On the flat side of a welding robot's forearm a toothed belt runs between two pulleys 150 mm apart; they stand up to 24 mm above the face, and the motor's shaft end 25 mm. This part keeps spatter and fingers out. The face is rounded to 46 mm about both pulley axes, waisted between them, and tapers off 150 mm behind the motor's axis; it has M4 threads 70 mm behind the front axis, 27 mm to each side, and one 256 mm behind it on the centre line. The forearm works inside narrow girders, so height counts, and 40 are wanted yearly.

Forty a year are too few for a mould, and the curved shape is awkward in sheet. Printing in PA12 powder gives it without tools.

Height comes first. The roof's inside is 26 mm above the face, 1 mm over the shaft's end. With a 3 mm roof the cover is 29 mm high.

Its foot follows the outline of the face, with an upright rim of 1.5 mm. From there the sides draw in, by 23 mm at the top, and the tail shortens from 150 to 25 mm. The cover then slides off an edge instead of catching on it.

Each screw stands in a 14 mm pillar with an 8 mm well. The head clamps 4 mm of nylon directly on the metal face, so short M4 screws suffice and the roof is not squeezed.

The model, in FreeCAD:

```python
"""Belt cover."""

import math

import FreeCAD as App
import Part
from FreeCAD import Vector

CLEAR = {3: 3.4, 4: 4.5, 5: 5.5, 6: 6.6, 8: 9, 10: 11, 12: 13.5, 16: 17.5, 20: 22}  # ISO 273, medium
COUNTERBORE = {3: 6.5, 4: 8, 5: 10, 6: 11, 8: 15, 10: 18, 12: 20, 16: 26}  # DIN 974
MIDDLE = (0, 0)


def polar(radius, degrees, centre=MIDDLE):
    a = math.radians(degrees)
    return Vector(centre[0] + radius * math.cos(a), centre[1] + radius * math.sin(a), 0)


A5_CENTRES = 150
CAP_T = 4
FORK_R = 46
FORK_WAIST_R = 250
FORK_TAIL = 150
A5_MOTOR = (-A5_CENTRES, 0)
COVER_SCREWS = [(-70, -27), (-70, 27), (-256, 0)]
COVER_WALL, COVER_RIM, BELT_COVER_H = 3, 1.5, 29
COVER_CROWN = [(0, 0, FORK_TAIL), (0.45, 2.5, 100), (0.8, 10, 56), (1, 23, 25)]  # share of the height, inset of the outline, length of the tail


def cheek_outline(inset=0, tail=FORK_TAIL, z=0):
    """Round about both pulley axes, waisted between them, and drawn out behind the motor's."""
    r = FORK_R - inset
    reach = FORK_R + FORK_WAIST_R
    turn = math.degrees(math.asin(A5_CENTRES / 2 / reach))
    waist = reach * math.cos(math.radians(turn)) - FORK_WAIST_R - inset
    ellipse = Part.Ellipse(Vector(*A5_MOTOR, 0), tail, r)
    curves = [
        Part.Arc(polar(r, -90 - turn), Vector(r, 0, 0), polar(r, 90 + turn)),
        Part.Arc(polar(r, 90 + turn), Vector(-A5_CENTRES / 2, waist, 0), polar(r, 90 - turn, A5_MOTOR)),
        Part.Arc(polar(r, 90 - turn, A5_MOTOR), polar(r, 90 - turn / 2, A5_MOTOR), polar(r, 90, A5_MOTOR)),
        Part.ArcOfEllipse(ellipse, math.pi / 2, 3 * math.pi / 2),
        Part.Arc(polar(r, -90, A5_MOTOR), polar(r, -90 + turn / 2, A5_MOTOR), polar(r, -90 + turn, A5_MOTOR)),
        Part.Arc(polar(r, -90 + turn, A5_MOTOR), Vector(-A5_CENTRES / 2, -waist, 0), polar(r, -90 - turn)),
    ]
    return Part.Wire([c.toShape() for c in curves]).translated(Vector(0, 0, z))


def crown(outlines):
    """A smooth solid through the outlines."""
    return Part.makeLoft(outlines, True, False, False, 8)


height = BELT_COVER_H

rim = Part.Face(cheek_outline()).extrude(Vector(0, 0, COVER_RIM))
cover = rim.fuse(crown([
    cheek_outline(inset, tail, COVER_RIM + share * (height - COVER_RIM))
    for share, inset, tail in COVER_CROWN
]))

pocket = crown([
    cheek_outline(inset + COVER_WALL * (1 - share / 2), tail - 9 * COVER_WALL * (1 - share), share * (height - COVER_WALL))
    for share, inset, tail in COVER_CROWN
])
for x, y in COVER_SCREWS:
    # the seam looks towards the wall, so that each boss keeps a single round face
    boss = Part.makeCylinder(14 / 2, height, Vector(x, y, 0))
    pocket = pocket.cut(boss.rotated(Vector(x, y, 0), Vector(0, 0, 1), -90 if y < 0 else 90))
cover = cover.cut(pocket)

# Clearance holes for screws, counterbored
for x, y in COVER_SCREWS:
    hole = Part.makeCylinder(CLEAR[4] / 2, height, Vector(x, y, 0))
    sink = Part.makeCylinder(COUNTERBORE[4] / 2, height - CAP_T, Vector(x, y, CAP_T))
    cover = cover.cut(hole.fuse(sink))

result = cover
Part.show(result)
```
